Slurry with stones up to 25 mm leaves a pump through a 98 mm bore and must turn 90 degrees into the discharge hose, at 160 m³/h and up to 2.5 bar. Datum is the bore's centre on the outlet face, which has M10 threads 66 mm to each side and 38 mm above and below. A 2 mm rubber gasket lies between that face and the part. A plate stands 84 mm to one side. At the other end a hose tail plugs in with a collar 125.8 mm across and 10 mm deep, sealed by an O-ring, under a clamp ring with four M10 bolts on a 108 mm square. The fitters must reach all the screws with ordinary keys. Sixty a year.

A welded mitre would have a corner just where the stones strike, so I cast a smooth bend on a core, in ductile iron. The bore stays at 98 mm throughout, so that nothing lodges. The centre line's radius is 85 mm, which keeps the elbow short, and the 7 mm wall leaves iron to wear.

The foot flange is 12 mm thick and 160 mm wide, so it clears the plate by 4 mm. Its holes lie 76 mm from the centre, and 18 mm spot faces pass the pipe's outside, so a key gets in.

The upper flange is 20 mm thick, because it holds a 126 mm seat, 10 deep, and four M10 threads. Pressure on that seat lifts with 3.1 kN, under 0.8 kN a bolt. A 30 degree lead-in saves the O-ring. Both flanges thicken toward the parting, so the pattern draws, and are then milled and drilled.

The model, in CadQuery:

```python
"""Outlet elbow. The origin is the bore's centre on the elbow's own foot, which the gasket holds 2 mm off the outlet face; -x leads away from the pump, z up to the hose."""

import math
import cadquery as cq

CLEAR = {3: 3.4, 4: 4.5, 5: 5.5, 6: 6.6, 8: 9, 10: 11, 12: 13.5}
LEAD_IN = 1  # chamfer at 30 degrees, where an O-ring enters a bore
CAST_WALL = 7
DRAFT = 1.5
OUTLET_BORE = 98
OUTLET_FLANGE = (160, 126, 14)
OUTLET_BOLTS = [(y, z) for y in (-66, 66) for z in (-38, 38)]
ELBOW_R = 85
ELBOW_FOOT = 12
ELBOW_HEAD = 20
TAIL_SEAT = (126, 10)
CLAMP_W = 140
SPOT_FACE = 18
ELBOW_TOP = (-ELBOW_FOOT - ELBOW_R, 0, ELBOW_R + ELBOW_HEAD)
CLAMP_BOLTS = [(x, y) for x in (-54, 54) for y in (-54, 54)]


def outline(points, radius):
    return cq.Sketch().polygon([*points, points[0]]).vertices().fillet(radius)


SLOPE = math.tan(math.radians(DRAFT))


def elbow_tube(r):
    return (
        cq.Workplane("YZ", origin=(-ELBOW_FOOT, 0, 0))
        .circle(r)
        .revolve(90, (0, ELBOW_R, 0), (1, ELBOW_R, 0))
    )


def outlet_outline():
    w, h, _ = OUTLET_FLANGE
    half = [(w / 2 - 1.5, 8 - h / 2), (w / 2, 0), (w / 2 - 1.5, h / 2 - 8)]
    return outline([(0, -h / 2), *half, (0, h / 2), *[(-x, y) for x, y in half[::-1]]], 12)


def clamp_outline():
    r = CLAMP_W / 2
    return outline([(r + 2, 0), (r - 1, r), (1 - r, r), (-r - 2, 0), (1 - r, -r), (r - 1, -r)], 14)


def roof(low, high, half):
    """A slab between two heights that thickens toward y = 0, where the mould parts."""
    return (
        cq.Workplane("YZ")
        .polyline([(-half, low), (0, low - half * SLOPE), (half, low), (half, high), (0, high + half * SLOPE), (-half, high)])
        .close()
        .extrude(half, both=True)
    )


foot = (
    cq.Workplane("YZ")
    .placeSketch(outlet_outline())
    .extrude(-40)
    .intersect(roof(-ELBOW_FOOT - 0.5, 0, 90).rotate((0, 0, 0), (0, 1, 0), 90))
)
head = (
    cq.Workplane("XY")
    .placeSketch(clamp_outline())
    .extrude(-40)
    .intersect(roof(-ELBOW_HEAD, 0, 90))
    .translate(ELBOW_TOP)
)

bore = (
    elbow_tube(OUTLET_BORE / 2)
    .union(cq.Workplane("YZ", origin=(-ELBOW_FOOT, 0, 0)).circle(OUTLET_BORE / 2).extrude(ELBOW_FOOT + 1))
    .union(cq.Workplane("XY", origin=(ELBOW_TOP[0], 0, ELBOW_R)).circle(OUTLET_BORE / 2).extrude(ELBOW_HEAD + 1))
)

# the hose tail's seat, with its lead-in
d, depth = TAIL_SEAT
seat = (
    cq.Workplane("XZ")
    .polyline([(0, -depth), (d / 2, -depth), (d / 2, -LEAD_IN / math.tan(math.radians(30))), (d / 2 + LEAD_IN, 0), (0, 0)])
    .close()
    .revolve(360, (0, 0, 0), (0, 1, 0))
    .translate(ELBOW_TOP)
)

clamp_holes = cq.Workplane("XY", origin=ELBOW_TOP).pushPoints(CLAMP_BOLTS).circle(5).extrude(-ELBOW_HEAD - 3)
outlet_holes = cq.Workplane("YZ").pushPoints(OUTLET_BOLTS).circle(CLEAR[10] / 2).extrude(-ELBOW_FOOT - 1)
spot_faces = (
    cq.Workplane("YZ", origin=(-ELBOW_FOOT, 0, 0))
    .pushPoints(OUTLET_BOLTS)
    .circle(SPOT_FACE / 2)
    .extrude(-10)
)

result = (
    elbow_tube(OUTLET_BORE / 2 + CAST_WALL)
    .union(foot)
    .union(head)
    .cut(bore)
    .cut(seat)
    .cut(clamp_holes)
    .cut(outlet_holes)
    .cut(spot_faces)
)
```
